In a small robot's wheel drive, a gear motor turns a separately supported axle through a jaw coupling. This part holds the motor in line with that axle. Datum: the axle's centre line, x sideways, y up.
- Bracket: flat end face, 54 mm wide, with a 37 mm wide opening for the coupling. M4 threads at (±22.75, −9) and (±22.75, 8); 3 mm dowels at (±22.75, −0.5).
- Motor, on the other side: 12 mm boss on the datum, 6 mm high. Gearbox 37 mm across, centred on (0, 7). M3 threads, 4 mm deep, on a 31 mm circle about that centre, at 30° and every 60°.
- Chassis plate above: underside at y 27.
- The motor weighs about 0.26 kg and gives up to 1.5 N m.
- Shafts should line up within 0.1 mm, also after a motor change.
- 80 a year.

Alignment decides this part, because screws in clearance holes would let the motor sit anywhere within half a millimetre.

A reamed 12.03 mm bore centres the motor's boss. One dowel fits a 3.03 mm hole; the other fits a slot 5 mm long and 3.03 mm wide. The hole sets the position, the slot only the angle, so a small error in dowel pitch does not jam the plate. A replaced motor comes back to the same place.

The laser cuts only the outline. Bore, dowel hole, slot and screw holes are milled in one set-up, so their positions agree. The material is S235, zinc-plated.

At 5 mm thick, the plate guides nearly all of the 6 mm boss. The 1.5 N m is no trouble: across dowels 45.5 mm apart it makes 33 N.

The plate measures 57 x 43 mm, from y = −17 to 26, and so clears the chassis plate by 1 mm. Four of the motor's six threads are used.

CAD program (build123d, mm):

```python
"""Motor plate. Its reamed bore takes the motor's boss; two dowels, one in a hole and one in a slot, centre it on the axle."""

import math
from build123d import *

M3_CLEAR = 3.4
M4_CLEAR = 4.5
WHEEL_D = 100
BRACKET_W = 54
BRACKET_LOW = 17
BRACKET_SCREW_X = 22.75
BRACKET_END_SCREWS = (-9, 8)
DOWEL_D = 3
DOWEL_SLOT = 5
SLIP = 0.03
MOTOR_PLATE_T, MOTOR_OFFSET, MOTOR_CIRCLE, MOTOR_BOSS = 5, 7, 31, 12  # face of a 37 mm gear motor
BASE_Z = 77
AXLE_Z = WHEEL_D / 2
BRACKET_TOP = BASE_Z - AXLE_Z
SIDES = (-1, 1)  # left, right
CUT = Mode.SUBTRACT


def corners(length, width):
    return [(i * length / 2, j * width / 2) for i in SIDES for j in SIDES]


MOTOR_SCREWS = [(x, y + MOTOR_OFFSET) for x, y in corners(MOTOR_CIRCLE * math.cos(math.radians(30)), MOTOR_CIRCLE / 2)]
MOTOR_PLATE_SCREWS = [(side * BRACKET_SCREW_X, y) for side in SIDES for y in BRACKET_END_SCREWS]
MOTOR_DOWELS = [(side * BRACKET_SCREW_X, sum(BRACKET_END_SCREWS) / 2) for side in SIDES]

with BuildPart() as plate:
    with BuildSketch():
        with Locations((0, (BRACKET_TOP - 1 - BRACKET_LOW) / 2)):
            RectangleRounded(BRACKET_W + 3, BRACKET_TOP - 1 + BRACKET_LOW, 3)
        for points, d in (([(0, 0)], MOTOR_BOSS + SLIP), (MOTOR_DOWELS[:1], DOWEL_D + SLIP), (MOTOR_SCREWS, M3_CLEAR), (MOTOR_PLATE_SCREWS, M4_CLEAR)):
            with Locations(*points):
                Circle(d / 2, mode=CUT)
        with Locations(MOTOR_DOWELS[1]):
            SlotOverall(DOWEL_SLOT, DOWEL_D + SLIP, mode=CUT)
    extrude(amount=MOTOR_PLATE_T)

result = plate.part
```
